- One of two identical uprights that join a press's base to its crown. A table turns about one of them; the other is the table's end stop.
- Datum: the base's top face. The base has a socket 14 mm across and 4 deep, with a 9 mm hole on through it.
- The table is 10 mm thick, lies on the base and has a 14 mm bore. It must turn freely but not lift off.
- The crown's underside is 119 mm up. It has the same socket, 4 deep, and a 9 mm hole above.
- Both columns must hold the crown level and in line with the base.
- Pull: 1.15 kN in each column when the press closes.
- Handled daily, indoors. 3,000 a year.

Base and crown seat on the column's end faces, so its length alone sets their distance: 119 + 4 + 4 = 127 mm. Free-cutting steel suits a part that is all turning and tapping, and chrome protects it from hands.

Each end has a neck of 13.95 mm, 0.05 under the socket, which lines up the crown with the base. The lower neck is 14.3 mm long. On one column it passes through the table as its pivot, and the shoulder of the 16 mm shank stands 0.3 mm above the table and keeps it down. The upper neck is 4.3 mm long, so that shoulder also stays 0.3 mm clear and the end face does the seating.

M8 threads, 21 mm deep, take a screw through each 9 mm hole. At 1.15 kN the screw sees 1,150 / 36.6 = 31 MPa. The ends have 0.5 mm chamfers to enter the sockets.

The model, in CadQuery:

```python
"""Column, upright. The origin is the centre of its lower end face, 4 mm below the base's top face."""

import cadquery as cq

LEAD = 0.5
PITCH = {5: 0.8, 6: 1, 8: 1.25, 12: 1.75}
CORE = {5: 4.2, 6: 5, 8: 6.8, 12: 10.2}
COLUMN_D, DAYLIGHT, COLUMN_M, COLUMN_TAP = 16, 119, 8, 21
NECK_D, NECK_PLAY, SOCKET_H = 14, 0.05, 4  # the columns' necks stand in reamed sockets and line the crown up with the base
NECK_GAP = 0.3  # at each shoulder; the lower one keeps the table down
TABLE_T = 10
COLUMN_L, FOOT_NECK, HEAD_NECK = DAYLIGHT + 2 * SOCKET_H, SOCKET_H + TABLE_T + NECK_GAP, SOCKET_H + NECK_GAP


def tapped(part, end, m, depth):
    """A tapped hole with its core hole, from the lowest ("<Z") or highest (">Z") face."""
    return part.faces(end).workplane(origin=(0, 0, 0)).cboreHole(CORE[m], m, depth, depth + 2 * PITCH[m])


column = (
    cq.Workplane("XY")
    .circle((NECK_D - NECK_PLAY) / 2)
    .extrude(COLUMN_L)
    .faces("<Z or >Z")
    .edges()
    .chamfer(LEAD)
)
column = column.union(
    cq.Workplane("XY", origin=(0, 0, FOOT_NECK))
    .circle(COLUMN_D / 2)
    .extrude(COLUMN_L - FOOT_NECK - HEAD_NECK)
)
column = tapped(column, "<Z", COLUMN_M, COLUMN_TAP)
column = tapped(column, ">Z", COLUMN_M, COLUMN_TAP)

result = column
```
